We need the hinge between a drone's wing and its landing flap, which swings from 5° up to 70° down. The lower wing skin and the flap's sole, both 0.5 mm polycarbonate, lie in one plane at rest with a 1 mm gap between them. The hinge line runs along the middle of the gap, at the underside, over a flap length of 756 mm. No air should leak through the gap. The flap's linkage pushes with up to about 80 N, 319 mm from the inboard end, and the hinge must hold against that. Nothing may stand out of the underside by more than half a millimetre, and it has to bend freely at -15 °C. Yearly need: ten.

Cloth suits a joint that is long and thin, and a flexible glue in its weave makes it airtight. All 70° has to happen within a 1 mm gap, which means a bend radius of about 1 / 1.22 = 0.8 mm. A continuous 0.5 mm polycarbonate skin would stretch by 0.25 / 0.8 = 31% there and crack after some use. Fine aramid fibres take that bend, and they hardly stretch under the linkage's push.

I cut a plain strip from 0.2 mm aramid cloth by laser, 14 mm wide and 756 mm long. Centred on the hinge line, it laps each side by 6.5 mm. If only 26 mm of its length took the linkage's 80 N, the wing's lap would see 80 / (26 x 6.5) = 0.5 MPa in shear. With the flap 70° down, though, the push draws the flap's sole away from the strip and peels that lap, at 80 / 26 = 3.1 N/mm. So the glue has to be a flexible polyurethane with a peel strength of at least 5 N/mm on polycarbonate.

It is bonded on from below, and no pins have to be lined up. Bare cloth leaks through its weave, so I work the same glue into it across the gap too, wipe it flush, and choose a grade that stays soft at -15 °C. The strip runs the flap's full length, because one only 2 mm shorter would leave the gap open at the outboard end.

The model, in CadQuery:

```python
"""Flap hinge strip. Aramid cloth along the underside: the elastic hinge and the gap's seal.
Flexible polyurethane glue fills its weave, since bare cloth leaks.

X runs aft from the hinge line, Y outboard from the drone's middle, with the flap's inboard end at 60, and Z up from the strip's underside.
"""

import cadquery as cq

STRIP = (14, 0.2)
start, end = 60, 816

result = (
    cq.Workplane("XY", origin=(0, start, 0))
    .box(STRIP[0], end - start, STRIP[1], centered=(True, False, False))
)
```
